Two driven wheels share a carrier that rocks about a lengthwise axis, so both stay on the floor; this piece joins the carrier's two side plates and holds its pivots. With the pivot axis and the carrier's middle as datum, the side plates are 10 mm thick, 104 wide, and stand with their inner faces at ±80. The pivots are 16 mm pins with a 3 mm collar, one at each end, running in bushes whose flanges begin 55.3 mm from the middle. Each passes 4.9 kN, acting 63 mm from the middle. Gearboxes come up to 19 mm below the axis, and a flat cradle, 152 mm wide, lies 16 mm above it, against which the rocking should stop near 3°. Annual quantity: 400.

The rocking limit sets the top face. With the block 160 mm wide and its top 12 mm above the pivots, 4 mm is left below the cradle, whose edges touch it at 3.0°. No separate stops are needed. The underside lies 16 mm below the axis, 3 clear of the gearboxes.

That makes a block of 104 x 160 x 28, milled from aluminium plate to save weight, then drilled from its four sides in a jig.

The pins are pressed 24 mm deep. The load tips them, so the pressure peaks at the mouth: 13 + 74 = 87 MPa, against 276 at yield. At the inner end a pin presses upward with about 61 MPa on a wall only 4 mm thick, which is the tightest spot. The side plates get two M10 threads each, 22 deep.

The part in CadQuery (millimetres):

```python
"""Top block. The origin is the block's middle, 2 mm below the pivot axis; x runs along that axis, z up."""

import cadquery as cq

BOX_X = 52
BOX_Y = 80
BOX_TOP = 146
BLOCK_H = 28
BLOCK_SCREWS = (-34, 34)
ROCKER_Z = 134
ROCKER_PIN = 16
ROCKER_PIN_IN = 24
BLOCK_THREAD = 22
PITCH = {3: 0.5, 4: 0.7, 5: 0.8, 6: 1, 8: 1.25, 10: 1.5}
LEAD_IN, PIN_AIR = 0.5, 1.5  # chamfer at the mouth of a seat; room under a pin


def pin_holes(block, d, depth):
    """Blind reamed holes, with the drill's point and a lead-in."""
    hole = (
        cq.Workplane("XY", origin=(0, 0, ROCKER_Z - BOX_TOP + BLOCK_H / 2))
        .polyline([
            (BOX_X, 0),
            (BOX_X, d / 2 + LEAD_IN),
            (BOX_X - LEAD_IN, d / 2),
            (BOX_X - depth, d / 2),
            (BOX_X - depth - 0.3 * d, 0),
        ])
        .close()
        .revolve(360, (0, 0, 0), (1, 0, 0))
    )
    return block.cut(hole).cut(hole.mirror("YZ"))


def tapped(block, side, d, depth):
    """Blind threads, drilled three pitches deeper."""
    return (
        block.faces(side)
        .workplane(origin=(0, 0, 0))
        .pushPoints([(x, 0) for x in BLOCK_SCREWS])
        .cboreHole(round(d - PITCH[d], 1), d, depth, depth + 3 * PITCH[d])
    )


def make_top_block():
    block = cq.Workplane("XY").box(2 * BOX_X, 2 * BOX_Y, BLOCK_H)
    for side in (">Y", "<Y"):
        block = tapped(block, side, 10, BLOCK_THREAD)
    return pin_holes(block, ROCKER_PIN, ROCKER_PIN_IN + PIN_AIR)


result = make_top_block()
```
